- Seal the removable steel deck of a small outdoor vehicle to its hull, which holds the battery and electronics. It meets rain, mud and a washing hose.
- Datum: the middle of the hull's top.
- Hull: ledges 27 mm wide run round a rectangle of 510 x 856 mm, measured outside. They are flat but for the outer 4 mm, which round down into the walls.
- Deck: 2 mm sheet, held by 18 M6 screws. Twelve are at x ±239, from y -350 to +350 at a pitch of 140. Six are at y ±413, at x -180, 0 and +180.
- Each screw passes through a loose steel spacer, 12 mm across and 2 mm high, which fixes the gap between deck and ledge. The spacers mustn't get lost when the deck is off.
- Welded ledges are not perfectly flat.
- 200 needed a year.

Ledges that have been welded need a soft seal, so I choose closed-cell EPDM sponge. It is 3 mm thick when free, and the spacers stop it at 2 mm. A squeeze of a third takes up uneven ledges, and hard tightening can't crush it.

It is one frame, 510 x 856 mm outside and 456 x 802 inside, which covers the full 27 mm of the ledges. Strips would waste less sheet, but would leave a joint at each corner for the hose to find.

The 18 holes are 11.5 mm for 12 mm spacers, so the sponge grips them while the deck is off. At least 5 mm of sponge remains on the inner side of each hole, and 9 mm outside, of which at least 5 mm lie on the flat of the ledge. The frame is cut flat by laser, since 200 a year don't pay for a cutting die of this size.

The model, in build123d:

```python
"""Deck gasket. Sponge on the hull's ledges"""

from build123d import *

SIDES = (-1, 1)
HULL_X = 255
HULL_Y = 428
LEDGE = 27
GASKET_FREE = 3
STOP_HOLE = 11.5
SCREW_X = 239
SCREW_YS = range(-350, 351, 140)
END_SCREW_Y, END_SCREW_XS = 413, (-180, 0, 180)
SIDE_SCREWS = [(s * SCREW_X, y) for s in SIDES for y in SCREW_YS]
END_SCREWS = [(x, s * END_SCREW_Y) for s in SIDES for x in END_SCREW_XS]

with BuildPart() as gasket:
    with BuildSketch():
        Rectangle(2 * HULL_X, 2 * HULL_Y)
        RectangleRounded(2 * (HULL_X - LEDGE), 2 * (HULL_Y - LEDGE), 3, mode=Mode.SUBTRACT)
        with Locations(*SIDE_SCREWS, *END_SCREWS):
            Circle(STOP_HOLE / 2, mode=Mode.SUBTRACT)
    extrude(amount=GASKET_FREE)

result = gasket.part
```
